At each end of a small crankshaft's pair of eccentrics, something must keep the caged rollers from creeping off sideways into the tapered bearing next to them; that makes 16,000 pieces a year. The journal is 12.01 mm across, the eccentric beside it is 23 mm and stands 1 mm off the journal's axis, and the rollers fill the space from 23 to 32 mm around the eccentric. The bearing's cone presses the piece against the eccentric's end face, and from 0.5 mm beyond that face everything turns inside a 28 mm bore, in grease, at up to 3,420 r/min.

A flat ring does this job, clamped between cone and eccentric so that it turns with the shaft. Its outside is 27 mm, which leaves about 0.5 mm all round in the 28 mm bore. The rollers' cage sits 1 mm off centre, so on the throw side its inner edge lies at 13.25 mm radius and the ring covers only 0.25 mm of it; on the other side it covers 2.25 mm.

The 12.2 mm bore slips over the journal. The cage's ends rub on the ring, so it is blanked from hardened spring steel strip, 1 mm thick, and needs no heat treatment afterwards. Tumbling takes off the burr, which would otherwise keep the cone from seating flat. At 16,000 a year a simple blanking tool pays.

The model, in FreeCAD:

```python
"""Crank washer."""

import FreeCAD as App
import Part
from FreeCAD import Vector

TAPER_BORE = 12
WASHER = (TAPER_BORE + 0.2, 27, 1)  # bore, outside, thickness


def flat_ring(bore, outside, thickness):
    disc = Part.makeCylinder(outside / 2, thickness)
    return disc.cut(Part.makeCylinder(bore / 2, thickness))


result = flat_ring(*WASHER)
Part.show(result)
```
